Please design the holder for a steering angle sensor in a field robot. The sensor is a potentiometer with a threaded M7 bush, 5 mm long, and a 2 mm nut. It must sit in line with the steering servo's shaft, whose pulley it reads from below.

Take that shaft's axis as datum. The servo stands on four M4 posts, 8.9 mm to either side of the axis: two posts 21 mm in front of it and two 54 mm behind. Each post is screwed together from two lengths, which meet at the sensor's height. The posts carry the servo's reaction of 2.4 N m and up to 160 N of side pull. The pulley's underside is 7 mm above the face on which the sensor's body seats. The sensor itself loads the holder only with its own friction. It works inside a closed box. Quantity: four a year.

The bush decides the thickness. Of its 5 mm of thread the nut needs 2 mm, so a 2 mm plate leaves 1 mm to spare, and the bush ends 2 mm below the pulley. Laser-cut aluminium 5052 is enough, and the plate stays flat because nothing asks for a fold.

It measures 27 x 85 mm. Four 4.5 mm holes match the servo's posts, so the same posts locate both servo and sensor. Clamped between the post halves, the plate also ties the four together part way up, where the wires' side pull bends them.

The sensor's hole is 7.2 mm, which leaves the bush 0.1 mm of play to each side. With the play in the post holes, the sensor can be lined up with the pulley before the screws are tightened. The outline keeps at least 2.3 mm of metal outside each post hole, and its corners are rounded to 3 mm.

CAD program (build123d, mm):

```python
"""Potentiometer plate. The servo shaft's axis stands at x = SERVO_X, y = 0, with its front toward +y; the sensor's body seats on z = 0, from below."""

from build123d import *

BOTH = (-1, 1)
CLEAR = {2: 2.4, 3: 3.4, 4: 4.5, 5: 5.5, 6: 6.6}  # ISO 273 medium
THIN = 2
SERVO_X = -25
SERVO_POSTS = [(SERVO_X + a * 8.9, y) for a in BOTH for y in (21, -54)]


def span(x0, x1, y0, y1, r=0, mode=Mode.ADD):
    with Locations(((x0 + x1) / 2, (y0 + y1) / 2)):
        if r:
            RectangleRounded(abs(x1 - x0), abs(y1 - y0), r, mode=mode)
        else:
            Rectangle(abs(x1 - x0), abs(y1 - y0), mode=mode)


def circles(points, d, mode=Mode.SUBTRACT):
    with Locations(*points):
        Circle(d / 2, mode=mode)


with BuildPart() as plate:
    with BuildSketch():
        span(SERVO_X - 13.5, SERVO_X + 13.5, -59, 26, 3)
        circles(SERVO_POSTS, CLEAR[4])
        circles([(SERVO_X, 0)], 7.2)
    extrude(amount=THIN)

result = plate.part
```
